- Hangs the tail end of a turned sample, or of a flat template, under the pattern rail of a copy lathe.
- Rail: 6.35 mm plate with a row of 8.5 mm holes, 20 mm apart. Datum: midway between two of these holes, on the rail's front face.
- The sample's axis lies 86 mm below the datum and 15.9 mm in front of it.
- The sample's centre is carried by an arm, 20 mm wide and 15.9 mm thick, its mid-thickness on that axis. The arm has 6.6 mm holes 16 and 47 mm above the axis. The centre's tip stands 69 mm from the arm's centre line, toward the head.
- Templates hang from two M8 screws, 31 mm apart.
- A follower presses the sample upward with up to 250 N.
- 300 a year.

Arm and rail differ only in depth, so a flat plate between them will do. The axis is 15.9 mm out and half the arm is 7.9, which leaves 7.9 mm for the holder: standard 7.94 mm plate. It is laser-cut from S235, tapped and zinc-plated, with no bends to hold in tolerance.

Two M8 threads at the rail's 20 mm pitch let it move along hole by hole and keep it from turning. The arm's M6 threads sit 14 mm toward the head. The follower's push then acts 83 mm from the datum: 250 × 83 = 21 N m, about 1 kN on each M8 screw. In the 36 mm wide neck it is 12 MPa. The push also acts 11.9 mm in front of the plate's mid-thickness and bends the neck forward: 250 × 11.9 = 3 N m, another 8 MPa. Together that is about 20 MPa, far below the 235 MPa at which S235 yields.

Below the neck the plate steps toward the sample. This makes room for two M8 template threads 19 mm beyond the arm's, so a template can be hung without re-drilling anything.

CAD program (OpenSCAD, mm):

```openscad
// Tail pattern holder.

$fn = 96;

PL8 = 7.94;
RAIL_Z = 695;
RAIL_PITCH = 20;
RAIL_HOLE_Z = 18;
HOLDER_SHIFT = 14;
TEMPLATE_SHIFT = 33;
PATTERN_Z = 627;
ARM_SCREW_ZS = [16, 47];

side = -1;

axis = PATTERN_Z - RAIL_Z - RAIL_HOLE_Z;
low = axis + 6;
shift = HOLDER_SHIFT;

function xy(p) = [p[0], p[1]];
function unit(v) = v / norm(v);

// The arc that rounds corner p, between its neighbours a and b.
function arc(a, p, b, r) =
    let (
        u = unit(a - p),
        w = unit(b - p),
        half = acos(u * w) / 2,
        centre = p + unit(u + w) * r / sin(half),
        from = p + u * r / tan(half) - centre,
        start = atan2(from[1], from[0]),
        sweep = sign(cross(p - a, b - p)) * (180 - 2 * half),
        steps = ceil($fn / 4)
    )
    [for (i = [0 : steps]) centre + r * [cos(start + sweep * i / steps), sin(start + sweep * i / steps)]];

// A shape through corners [u, v], or [u, v, radius] where they are rounded.
module outline(points) {
    n = len(points);
    polygon([
        for (i = [0 : n - 1])
            let (p = points[i])
            each len(p) == 3
                ? arc(xy(points[(i + n - 1) % n]), xy(p), xy(points[(i + 1) % n]), p[2])
                : [p]
    ]);
}

module holes(d, places) {
    for (p = places) translate(p) circle(d = d);
}

mirror([side < 0 ? 1 : 0, 0, 0])
rotate([90, 0, 0])
linear_extrude(PL8)
difference() {
    outline([
        [-18, 10, 2], [-18, -30], [shift - 12, -46], [shift - 12, low, 3],
        [shift + 30, low, 3], [shift + 30, -26, 6], [18, -26, 2], [18, 10, 2]
    ]);
    holes(8, [for (x = [-1, 1] * RAIL_PITCH / 2) [x, 0]]);
    holes(6, [for (z = ARM_SCREW_ZS) [shift, axis + z]]);
    holes(8, [for (z = ARM_SCREW_ZS) [TEMPLATE_SHIFT, axis + z]]);  // M8 for flat templates
}
```
